- Two upright steel angles, 50 × 50 × 5, stand at the rear of a machine's body. This part joins their tops, and sheet covers and a cable mast are screwed down to it.
- Datum: midway between the posts, on their rear face; x across, y forward.
- Each post fills x = 325 to 375 (and mirrored), y = 0 to 50.
- M8 screws come from above at x = ±45 (mast), ±280 (rear cover) and ±355 (hoods), all at y = 27. They reach 11 to 12.5 mm below the covers' underside.
- An oil cooler stands directly behind the posts: nothing may pass y = 0 to the rear.
- Load: a fitter's weight, 1 kN at mid-length.
- Outdoors, with vibration from a breaker.
- 60 a year.

A flat bar does both jobs, as a tie between the posts and as a row of threads. The screws reach up to 12.5 mm down, so 12.7 mm plate holds their full length without weld nuts.

The bar is 762 × 58. It lies flush with the posts' rear face, clear of the cooler, and stands 8 mm past them in front and 6 mm at each end, which leaves a ledge for the weld.

With 1 kN in the middle of the 650 mm span, the moment is 163 Nm. A section of 58 × 12.7 has 1,560 mm³, so the stress is about 104 MPa. Mild steel S235 is enough.

It is laser-cut with corners of 6 radius. The six holes are drilled and tapped M8, and the bar is painted after welding.

CAD program (OpenSCAD, mm):

```openscad
// Post rail. The origin lies 902 in front of the brief's datum, and y points to the rear; the underside is at z = 0.

$fn = 96;

T13 = 12.7;
RAIL_Y = 875; // cover, hoods and mast are screwed to a rail on the cooler's posts
ROOF_SCREW = [355, RAIL_Y];
COVER_TOP_SCREW = [280, RAIL_Y];
MAST_BOLTS = 90;
POST_X = 325;
POST_Y = 902;
POST_LEG = 50;

MAST_SCREW = [MAST_BOLTS / 2, RAIL_Y];
RAIL_SCREWS = [ROOF_SCREW, MAST_SCREW, COVER_TOP_SCREW];

module both_sides() {
    children();
    mirror([1, 0, 0]) children();
}

module holes(d, spots) {
    for (p = spots) translate(p) circle(d = d);
}

module rounded_rectangle(size, r) {
    offset(r = r) square([size[0] - 2 * r, size[1] - 2 * r], center = true);
}

module rail() {
    linear_extrude(T13)
        difference() {
            translate([0, POST_Y - POST_LEG / 2 - 4])
                rounded_rectangle([2 * (POST_X + POST_LEG + 6), POST_LEG + 8], 6);
            both_sides() holes(8, RAIL_SCREWS);
        }
}

rail();
```
